A 34 kg survey drone stands on two of these, one along each side, and lands on wet grass and stones at up to twice its weight, so that each of a skid's two upper ends carries 167 N. Each upper end is bonded into a sleeve of 18.3 mm bore, 74 mm long, and crossed, parallel to the runner, by an M4 bolt 9 mm from its top; the two sleeves are 320 mm apart, lean outward by 21° from the vertical, and their tops are 275 mm above the ground. To resist tipping, the foot on the ground should be clearly longer than the distance between the sleeves.

Legs and runner are one piece of 18 × 1.5 mm tube, so there is no joint near the ground to work loose or catch grass.

Because of the lean, the ground pushes 76 mm outside the point where the leg leaves its sleeve, and at the runner's end up to 56 mm beyond it lengthwise: 94 mm in all. That makes 167 N × 94 mm = 15.7 N m, and over a section modulus of 296 mm³ it is 53 MPa, a modest figure for 6061-T6.

Each leg first runs straight for about 110 mm, more than the sleeve needs, then flares by 43° and turns back under. The foot becomes about 530 mm long overall, of which 432 mm lies on the ground, against 320 mm between the sleeves, and its rounded ends slide over stones.

All bends have a 40 mm centre-line radius. That is tight for hard tube, so it is bent in the softer T4 temper, then aged to T6, drilled and painted. The ends stay bare for the adhesive.

The part in FreeCAD (millimetres):

```python
"""Skid. Two legs and their runner in one tube; y runs down the legs."""

import FreeCAD as App
import Part
from FreeCAD import Vector
from math import cos, radians, sin, sqrt, tan

CLEAR = {2: 2.4, 3: 3.4, 4: 4.5, 5: 5.5}
BELLY = 282  # underside of the drone's body, above the ground
BLOCK_R = 226
LEG_D, LEG_WALL, LEG_LEAN, LEG_FLARE, LEG_BEND_R, LEG_STRAIGHT = 18, 1.5, 21, 43, 40, 126
LEG_XY = BLOCK_R / sqrt(2)
LEG_TOP = (-3, -7)  # the second is the height of the leg's top end from that underside; the first is not used here
LEG_DROP = (BELLY + LEG_TOP[1] - LEG_D / 2) / cos(radians(LEG_LEAN))
LEG_BOLT_AT = 9
SKID_END = LEG_XY + (LEG_DROP - LEG_STRAIGHT) * tan(radians(LEG_FLARE))

half = [(LEG_XY, 0), (LEG_XY, LEG_STRAIGHT), (SKID_END, LEG_DROP)]
points = [Vector(x, y, 0) for x, y in half + [(-x, y) for x, y in half[::-1]]]

# centre line, with an arc at each bend
edges = []
start = points[0]
for before, corner, after in zip(points, points[1:], points[2:]):
    u = (before - corner).normalize()
    v = (after - corner).normalize()
    angle = u.getAngle(v) / 2
    setback = LEG_BEND_R / tan(angle)
    arc_start = corner + u * setback
    arc_mid = corner + (u + v).normalize() * (LEG_BEND_R / sin(angle) - LEG_BEND_R)
    arc_end = corner + v * setback
    edges.append(Part.LineSegment(start, arc_start).toShape())
    edges.append(Part.Arc(arc_start, arc_mid, arc_end).toShape())
    start = arc_end
edges.append(Part.LineSegment(start, points[-1]).toShape())
path = Part.Wire(edges)


def rod(radius):
    """A solid round bar along the centre line."""
    profile = Part.Wire([Part.makeCircle(radius, points[0], Vector(0, 1, 0))])
    return path.makePipeShell([profile], True, False)


skid = rod(LEG_D / 2).cut(rod(LEG_D / 2 - LEG_WALL))
for x in (-LEG_XY, LEG_XY):
    skid = skid.cut(Part.makeCylinder(CLEAR[4] / 2, 2 * LEG_D, Vector(x - LEG_D, LEG_BOLT_AT, 0), Vector(1, 0, 0)))

result = skid
Part.show(result)
```
